A short push rod carries the force of a foot pedal through the head of a hydraulic column to the pump plunger below.

Take the underside of the head as z = 0. The rod slides in two 10 mm bushes, at z = 29.6 to 39.6 and z = 43 to 53, with an O-ring between them. At rest its top must stand at z = 81, where a cylindrical nose of 12 mm radius rests across it. Its foot is then at z = −3, on the flat 16 mm end of the plunger's stem. Both travel down 26 mm together.

A spring pushes the plunger up with about 90 N at rest, and the rod itself must stop that movement against the underside of the head. A hard tread puts 2.1 kN on it. The nose also slides up to 1.7 mm across the end at each stroke. Grease above, oil below; 300 a year.

The direct stress is small, 2,100 N / 63 mm² = 33 MPa at the chamfered ends. What decides the material is the line contact under the nose, roughly 850 MPa, with sliding at every stroke. So the rod is 100Cr6, hardened to 58 HRC.

It is a plain bar, 84 mm long, turned, hardened and then ground to 9.96 mm, which runs in the 10 mm bushes and gives the O-ring a smooth surface. The top is ground flat, so the nose bears along its width.

A standard circlip groove, with its upper edge 3 mm from the foot, provides the upward stop: the clip meets the underside of the head and takes the 90 N. That leaves the whole of the rod above the clip at one diameter, so it goes in from below. Both ends have 0.5 mm chamfers, which lead it through the bushes and the O-ring.

CAD program (CadQuery, mm):

```python
"""Piston rod, upright, with its foot at z = 0. At rest the underside of the head is at z = 3 here."""

from math import asin, degrees, radians, sin
import cadquery as cq

RIM_LIP = 4
PLATE_T = 8
COLUMN_L = 214
RAM_END_D = 28
SPIGOT_L = 16
LOWER_H = 60
PUMP_X = 31
STEM_D = 16
ROD_D, CLIP_END = 10, 3  # diameter, and height of the circlip groove's upper edge above the foot
NOSE_L = 30
FLANGE_T = 9
PIVOT_X = -29
PIVOT_Z = 305
ROCKER_T = 24
PRESS = 25
PLAY = 0.04
BREAK = 0.5
CIRCLIPS = {RAM_END_D: (26.6, 1.5, 3.2, 4.7, 4, 4.2, 2), STEM_D: (15.2, 1, 2.2, 3.7, 3.4, 3.3, 1.7),
            ROD_D: (9.6, 1, 1.8, 3.3, 3, 2.4, 1.5)}  # DIN 471: groove, thickness, back, lug, its width, gap, holes
ROD_FIT = ROD_D - PLAY
DECK = NOSE_L + SPIGOT_L + FLANGE_T
ROCKER_ARM = PUMP_X - PIVOT_X
LOWER_Z = RIM_LIP + PLATE_T
LOWER_TOP = LOWER_Z + LOWER_H
COLUMN_Z = LOWER_TOP - SPIGOT_L
UPPER_Z = COLUMN_Z + COLUMN_L - SPIGOT_L - NOSE_L
DECK_Z = UPPER_Z + DECK
ROD_Z = UPPER_Z - CLIP_END
NOSE_UP = PRESS + degrees(asin((DECK_Z + ROCKER_T / 2 - PIVOT_Z) / ROCKER_ARM))  # the rocker's nose at rest; pressed right down, it lands on the deck
FULL_TRAVEL = PIVOT_Z + ROCKER_ARM * sin(radians(NOSE_UP)) - ROCKER_T / 2 - DECK_Z
ROD_L = DECK_Z + FULL_TRAVEL - ROD_Z


def turned(outline):
    """A half section of (diameter, height) corners, revolved about z."""
    return (
        cq.Workplane("XZ")
        .polyline([(d / 2, z) for d, z in outline])
        .close()
        .revolve(360, (0, 0, 0), (0, 1, 0))
    )


def groove(d, floor_d, middle, width):
    """Corners of a groove in an outline that rises."""
    return [(d, middle - width / 2), (floor_d, middle - width / 2), (floor_d, middle + width / 2), (d, middle + width / 2)]


def clip_groove(d, top):
    floor_d, t = CIRCLIPS[round(d)][:2]
    return groove(d, floor_d, top - (t + 0.1) / 2, t + 0.1)


rod = (
    turned([(0, 0), (ROD_FIT, 0), *clip_groove(ROD_FIT, CLIP_END), (ROD_FIT, ROD_L), (0, ROD_L)])
    .faces("<Z or >Z")
    .edges()
    .chamfer(BREAK)
)

result = rod
```
